Needed: a housing round the servo motor at the back of an actuator. Datum: the front block's rear face, z rearward; x from the centre, y up from the machine.

- Front block: 62 wide, y 0.5 to 78; M4 threads 10 deep at x ±25.5, y 48; 3 mm dowels at x ±25.5, y 13.
- Motor and bracket: 42 square about y 31, to z 134. Sockets reach x 28.5 at y 19 to 43, z 120 to 134.
- Rear cap at z 159: M3 screws at x ±13, y 6 and x ±25.5, y 72.5; dowels as in front.
- Circuit board, 50 wide, 36 long, 1.6 thick, top face at y 67, slides in from the rear. Its lamp, 9 from the rear end, must show on top.
- A 200 N shove at z 169.
- Indoor dust; 600 a year.

Everything inside runs lengthwise, so the cover is one 6063 extrusion with 2 mm walls, cut to 159 mm. Its section includes the screw ports, the dowel ports and 2.2 mm grooves for the board. The ports are slit open, so the die needs no separate core for each.

Two M4 × 100 screws tie it to the front block. Their 7 mm channels fit just above the motor's sockets, from y 44.5. From the rear they are drilled away to 7.5 mm for 67 mm, so the heads grip 92 mm and 8 mm of thread engages.

A sideways shove makes 200 × 0.169 = 34 N m and loads one tie with about 600 N. At 1.2 N m each clamps with about 1,500 N.

At each end one dowel hole is 3 mm and the other 3.1 mm. A 3 mm hole in the top takes a light pipe above the lamp.

CAD program (build123d, mm):

```python
"""Inline motor cover."""

import math
from build123d import *

CLEAR = {2.5: 2.9, 3: 3.4, 4: 4.5}
COUNTERBORE = {3: 6.2, 4: 7.5}
EDGE = 0.3
CORNER = 1  # inside radius at the foot, and the overlap that roots ports and ribs in the walls
FOOT = 0.5  # the cover stops this far above the machine, so that it doesn't bear on it
DOWEL_D = 3
DOWEL_HOLE = 5.5  # reamed depth on each side of a joint
EASED_D = 3.1  # the second hole of a piece that goes onto two dowels takes up their pitch error
HOOD_W, HOOD_H, HOOD_R, HOOD_FOOT_R, WALL = 62, 78, 4, 2, 2
HOOD_Y = (FOOT + HOOD_H) / 2  # its middle
HOOD_LINE_DROP, HOOD_LINE_W, HOOD_LINE_DEPTH = 6, 0.8, 0.5  # the groove below the top, along each side
HOOD_L = 159
TIE_SCREWS = [(s * 25.5, 48) for s in (-1, 1)]  # they hold the motor cover to the front block
TIE_GRIP = 92
TIE_BOSS_D = 7
TIE_SLIT = 2.4
FLOOR_PORTS, CORNER_PORTS = [(s * 13, 6) for s in (-1, 1)], [(s * 25.5, 72.5) for s in (-1, 1)]
REAR_CAP_SCREWS = FLOOR_PORTS + CORNER_PORTS
HOOD_DOWELS = [(s * 25.5, 13) for s in (-1, 1)]  # at both ends of the motor cover
PORT_D, PORT_BORE, PORT_SLIT = 6.6, 2.5, 1.4  # the motor covers' ports, for M3 screws or dowels
PORT_THREAD = 10
LIGHT_D = 3
LIGHT_INSET = 9
INLINE_BOARD_H = 67
BOARD_W = 50
BOARD_T = 1.6
CARD_PLAY, CARD_LIP, CARD_RIB = 0.3, 1.5, 1.5  # the covers' board grooves
DOWN = (Align.CENTER, Align.CENTER, Align.MAX)


def facing(point, way):
    """A place whose z points along way."""
    return Location(Plane(point, z_dir=way))


def rear(points, z):
    return [Pos(x, y, z) for x, y in points]


def front(points, z):
    return [Pos(x, y, z) * Rot(0, 180, 0) for x, y in points]


def bore(places, d, depth, lead=0.0):
    """Flat-bottomed holes, each down the z of its place, with a 45 degree lead-in."""
    with Locations(*places):
        Cylinder(d / 2, depth, align=DOWN, mode=Mode.SUBTRACT)
        if lead:
            Cone(d / 2, d / 2 + lead, lead, align=DOWN, mode=Mode.SUBTRACT)


def dowelled(places, d=DOWEL_D, depth=DOWEL_HOLE):
    """Reamed holes, drilled 1 deeper."""
    bore(places, d, depth, EDGE)
    bore(places, d - 0.2, depth + 1)


def dowel_pair(places):
    """The first hole locates, and the second only clocks."""
    dowelled(places[:1])
    dowelled(places[1:], EASED_D)


def hood_outline(inset=0.0):
    with BuildSketch() as outline:
        with Locations((0, HOOD_Y)):
            Rectangle(HOOD_W - 2 * inset, HOOD_H - FOOT - 2 * inset)
        fillet(outline.vertices().group_by(Axis.Y)[-1], HOOD_R - inset)
        fillet(outline.vertices().group_by(Axis.Y)[0], max(HOOD_FOOT_R - inset, CORNER))
    return outline.sketch


def hood_lines():
    with BuildSketch() as lines:
        with Locations(*[(s * HOOD_W / 2, HOOD_H - HOOD_LINE_DROP) for s in (-1, 1)]):
            Rectangle(2 * HOOD_LINE_DEPTH, HOOD_LINE_W)
    return lines.sketch


def open_channel(place, boss=PORT_D, hole=PORT_BORE, slit=PORT_SLIT):
    """A channel on an extrusion's wall, open along the x of its place."""
    with Locations(place):
        Circle(boss / 2)
        Rectangle(boss / 2 + CORNER, boss, align=(Align.MAX, Align.CENTER))
        Circle(hole / 2, mode=Mode.SUBTRACT)
        Rectangle(boss / 2, slit, align=(Align.MIN, Align.CENTER), mode=Mode.SUBTRACT)


def hood_section():
    rib_x, groove_y = BOARD_W / 2 - CARD_LIP, INLINE_BOARD_H - BOARD_T / 2
    with BuildSketch() as section:
        add(hood_outline())
        add(hood_outline(WALL), mode=Mode.SUBTRACT)
        add(hood_lines(), mode=Mode.SUBTRACT)
        with Locations(*[(x + math.copysign(CORNER / 2, x), y) for x, y in CORNER_PORTS]):  # these ports fill the corners above the board
            RectangleRounded(PORT_D + CORNER, PORT_D + 2 * CORNER, 0.6)
        for x, y in FLOOR_PORTS:
            open_channel(Location((x, y, 0), 90))
        for x, y in HOOD_DOWELS + CORNER_PORTS:
            open_channel(Location((x, y, 0), 180 if x > 0 else 0))
        for x, y in TIE_SCREWS:
            open_channel(Location((x, y, 0), 180 if x > 0 else 0), TIE_BOSS_D, CLEAR[4], TIE_SLIT)
        with Locations(*[(s * (rib_x + HOOD_W / 2 - CORNER) / 2, groove_y) for s in (-1, 1)]):  # board grooves
            RectangleRounded(HOOD_W / 2 - CORNER - rib_x, BOARD_T + 2 * (CARD_PLAY + CARD_RIB), 0.4)
        with Locations((0, groove_y)):
            Rectangle(BOARD_W + 2 * CARD_PLAY, BOARD_T + 2 * CARD_PLAY, mode=Mode.SUBTRACT)
    return section.sketch


with BuildPart() as cover:
    extrude(hood_section(), amount=HOOD_L, dir=(0, 0, 1))
    bore([facing((0, HOOD_H, HOOD_L - LIGHT_INSET), (0, 1, 0))], LIGHT_D, WALL)
    dowel_pair(front(HOOD_DOWELS, 0))
    dowel_pair(rear(HOOD_DOWELS, HOOD_L))
    bore(rear(TIE_SCREWS, HOOD_L), COUNTERBORE[4], HOOD_L - TIE_GRIP)
    bore(rear(REAR_CAP_SCREWS, HOOD_L), 3, PORT_THREAD)  # M3

result = cover.part
```
